We need a corner bracket that stiffens the joint between an upright leg and the plate across its end. The leg belongs to a gantry robot that starts and stops hard all day.

Measure from the line where the leg's 80 mm face meets the plate, at the face's middle. The leg has two lengthwise slots, 20 mm either side of the middle. Each holds M6 threads at 15, 40 and 65 mm from the plate. Three M6 screws come through the plate: two 6 mm off the leg's face and 34 mm either side, and one 28 mm off the face in the middle.

The joint pulls or pushes up to 2 kN along the leg. The plate is 100 mm wide, so stay within that. The room is dry. The yearly need is 3,200.

At 3,200 a year, a constant ribbed section cut to length suits the job: extruded 6063-T6, then faced, drilled, tapped and black anodised.

The section is an 80 mm wide back, 9.5 mm thick, with three ribs standing 40 mm off the leg. The 10 mm middle rib exists for the screw at 28 mm, and leaves 2 mm beside an M6 thread. The two outer screws enter the corners where the 7 mm side ribs meet the back. All three threads are 14 mm deep.

Between the ribs are 28 mm bays, so the 10 mm heads of the six leg screws sit on flat metal and a key reaches them.

The bracket is 80 mm high. Its ribs are milled down to 15 mm at the far end, where little load is left. If the middle rib took all 2 kN, 18.5 mm from the back, it would see 37 N m and 3.5 MPa.

The part in CadQuery (millimetres):

```python
"""Leg bracket."""

import cadquery as cq

# Bracket
width, root, tip, back = 80, 40, 15, 9.5
rib, middle_rib, fillet = 7, 10, 5
height, rows = 80, (15, 40, 65)
slot_x = 20
ends = [(-34, 6), (34, 6), (0, 28)]

# M6
pitch, clear = 1, 6.6
thread = 14
RUN_OUT = 2  # pitches drilled under a blind thread
SIDES = (-1, 1)

side = width / 2
half = [
    (side, 0),
    (side, root),
    (side - rib, root),
    (side - rib, back),
    (middle_rib / 2, back),
    (middle_rib / 2, root),
]
outline = half + [(-u, v) for u, v in reversed(half)]

ribbed = cq.Workplane("XY").polyline(outline).close().extrude(height)
ribbed = (
    ribbed.edges("|Z")
    .edges(cq.selectors.BoxSelector((-side, back - 1, 0), (side, back + 1, height)))
    .fillet(fillet)
)
ribbed = ribbed.edges("|Z and <Y").fillet(0.5)

# the ribs taper away from the plate
taper = (
    cq.Workplane("YZ")
    .polyline([(root, 0), (root, height), (tip, height)])
    .close()
    .extrude(width, both=True)
)
ribbed = ribbed.cut(taper)

# clearance holes through the back
back_holes = (
    cq.Workplane("XZ", origin=(0, back, 0))
    .pushPoints([(a * slot_x, z) for a in SIDES for z in rows])
    .circle(clear / 2)
    .extrude(back)
)

# tapped holes in the end
threads = cq.Workplane("XY").pushPoints(ends).circle(6 / 2).extrude(thread)
cores = (
    cq.Workplane("XY")
    .pushPoints(ends)
    .circle((6 - pitch) / 2)
    .extrude(thread + RUN_OUT * pitch)
)

result = ribbed.cut(back_holes).cut(threads).cut(cores)
```
